A single control on a cross trainer's console sets the resistance, and the user must read a lit display of four digits straight through it. It is pushed onto the 6 mm knurled, split shaft of a rotary encoder, whose end stands 31.5 mm above the circuit board. The console's opening is 56 mm across, with its rim 20.4 mm above the board, and no finger should get in. The shaft also works as a push switch with 0.5 mm of travel. Hands are sweaty, and the user is moving while turning it. We need 4,000 a year.

The display decides the material: clear polycarbonate, which is tough and can be injection moulded. The knob is a shallow cap with an even 2 mm wall, so the digits are seen through one thin layer.

It is about 61 mm across, which covers the 56 mm opening by 2.4 mm all round and is easy to grip while moving. It is 12.5 mm high, with a 3 mm rounded edge.

A central stem takes the shaft. Its bore is 5.9 mm for the 6 mm knurled shaft, so it holds by its press fit, and a tapered mouth leads the shaft in. The bore is 9.5 mm deep. With the shaft bottomed, the knob's lower edge is 31.5 − 9.5 = 22 mm above the board and 1.6 mm above the rim. A push uses 0.5 mm of that, so the knob never touches the console, and the gap is too small for a finger.

CAD program (CadQuery, mm):

```python
"""Knob. Clear: the board's four digits, and the lamps that say which reading they give, shine through it.
z = 0 is the knob's lower edge, 22 mm above the board; z points away from the board."""

from math import hypot, radians, tan
import cadquery as cq

KNOB_SEAT = 9.5
SIDE = 0.5 / 14.5  # lean of the rim, r per z


def spun(points):
    """A polygon of (r, z) revolved about z."""
    return cq.Workplane("XZ").polyline(points).close().revolve(360, (0, 0, 0), (0, 1, 0))


def knob_form(bottom, slope, inset=0):
    """The knob's round form above bottom, its top falling by slope; with inset, the room inside it."""
    side, top = inset * hypot(1, SIDE), inset * hypot(1, slope)
    dr = (side - SIDE * top) / (1 - SIDE * slope)
    r, z = 30 - dr, 11.5 - (top - slope * dr)
    form = spun([(0, bottom), (r + (z - bottom) * SIDE, bottom), (r, z), (0, z + r * slope)])
    return form.edges("%CIRCLE").edges(">Z").fillet(3 - inset)


# the shell, open below
body = knob_form(0, 1 / 30).cut(knob_form(-1, 1 / 35, 2))

# the boss, widening by 1 degree toward the top
boss = spun([(0, 0), (4.8, 0), (4.8 + 11 * tan(radians(1)), 11), (0, 11)])

# the shaft's seat, with a tapered mouth
bore = spun([
    (0, -1),
    (3.1 + 5 * tan(radians(3)), -1),
    (3.1, 4),
    (5.9 / 2, 4),
    (5.9 / 2, KNOB_SEAT),
    (0, KNOB_SEAT),
])

result = body.union(boss).cut(bore)
```
